In a robot's wrist, a shaft turns inside a hollow drive tube on a needle bearing and a ball bearing. This piece keeps their outer rings apart. The tube's bore is 32.02 mm. The two outer rings, each 32 mm across, face each other 78 mm apart; a snap ring holds the needle bearing from the other side, and a shoulder in the tube backs the ball bearing. On the shaft, a 24 mm sleeve of 78 mm sets the inner rings' distance and turns at its own speed. The gear's thrust goes through the inner rings and the shoulder, so only light location forces remain here. It runs in grease, and 80 are needed a year.

The snap ring and the shoulder leave 78 mm between the outer rings, so this ring must never be longer; the snap ring would then not go into its groove. It need not match the sleeve exactly, since the needle bearing's outer ring can shift a little along its inner one. I make it 77.8 mm long, which leaves the outer rings 0.2 mm of freedom.

A plain ring with hardly any load can be sawn from precision steel tube. The 1¼ inch size, 31.75 mm outside with a 1.5 mm wall, drops into the bore with 0.27 mm of play, so the outside needs no turning. Its 28.75 mm inside stays 2.4 mm clear of the turning sleeve all round and lets grease pass.

Both ends are ground, because they must be square to the bearing rings and the length decides the play.

The part in CadQuery (millimetres):

```python
"""Outer spacer."""

import cadquery as cq

BEARINGS = {"NKI20": (20, 32, 16)}
MITRE_SMALL = (3, 24, 14, 33, 59, 20)
MITRE_SHIM = 2  # behind each mitre gear, peeled to set its mounting distance
NEEDLES = MITRE_SMALL[4] + MITRE_SHIM
SPACED, BALLS = NEEDLES + BEARINGS["NKI20"][2], (155, 162)  # where the spacers between the two begin; the ball bearing from and to
OUTER_SPACER = (28.75, 31.75, BALLS[0] - SPACED - 0.2)


def make_ring(bore, outside, width):
    return cq.Workplane("XY").circle(outside / 2).circle(bore / 2).extrude(width)


result = make_ring(*OUTER_SPACER)
```
